This nut holds a pulley block's swivel hook in its crosshead and passes the whole load, 1,820 N, to a thrust washer. Nothing may yield at 3,640 N.

Measure from the washer's lower face. The washer is 16 mm across with a 10.2 mm bore. The shank is threaded M10 × 1.25 and ends 8.7 mm below the datum when the end play is 1 mm. It then has a 2.5 mm cross hole centred 6.2 mm below, for a spring pin 14 mm long that must stop the nut turning on the shank. End play is set with the nut to between 0.8 and 1.5 mm, and the hook drops by that much when unloaded.

Nut and hook rock together, up to 44° each way, about an axis 6.6 mm above the datum. A fixed tube's surface comes within 17.4 mm of that axis. The nut also dips between two plates 18 mm apart while it turns. Make 10,000 a year, for outdoor use.

The nut has to spin between plates 18 mm apart. A hexagon 16 mm across flats measures 18.5 mm over its corners, so the nut is round, 16 mm in diameter to match the washer.

It is 8 mm high. A square lower end would reach 17.9 mm from the rocking axis with the hook dropped 1.5 mm, and hit the tube at 17.4. The end is therefore rounded down to 13 mm, which brings the reach to 17.3 mm.

A slot 2.8 mm wide and 3.6 mm deep crosses that end. It takes a forked driver for setting and then the ends of the spring pin. The slot lines up with the cross hole every half turn, or 0.625 mm, fine enough for the end-play band. Above the slot about 4 mm of full thread remain.

It is cold-formed in C45, then slotted and tapped. Small chamfers break the edges of the thrust face.

The part in CadQuery (millimetres):

```python
"""Hook nut. The thrust face is z = 0; the far end is rounded, to swing past the fixed tube, and slotted for a forked driver and the pin."""

import cadquery as cq

THREAD_D = 10
HOOK_NUT_D, HOOK_NUT_H, HOOK_NUT_END_D, HOOK_NUT_BELT, HOOK_NUT_EDGE = 16, 8, 13, 3, 0.3
SLOT_W = 2.8
SLOT_DEPTH = 3.6

r, hole, edge = HOOK_NUT_D / 2, THREAD_D / 2, HOOK_NUT_EDGE
nut = (
    cq.Workplane("XZ")
    .moveTo(HOOK_NUT_END_D / 2, -HOOK_NUT_H)
    .lineTo(hole, -HOOK_NUT_H)
    .lineTo(hole, -edge)
    .lineTo(hole + edge, 0)
    .lineTo(r - edge, 0)
    .lineTo(r, -edge)
    .lineTo(r, -HOOK_NUT_BELT)
    .tangentArcPoint((HOOK_NUT_END_D / 2, -HOOK_NUT_H), relative=False)
    .close()
    .revolve(360, (0, 0, 0), (0, 1, 0))
)
slot = cq.Workplane("XY", origin=(0, 0, -HOOK_NUT_H)).box(
    HOOK_NUT_D, SLOT_W, SLOT_DEPTH, centered=(True, True, False)
)

result = nut.cut(slot)
```
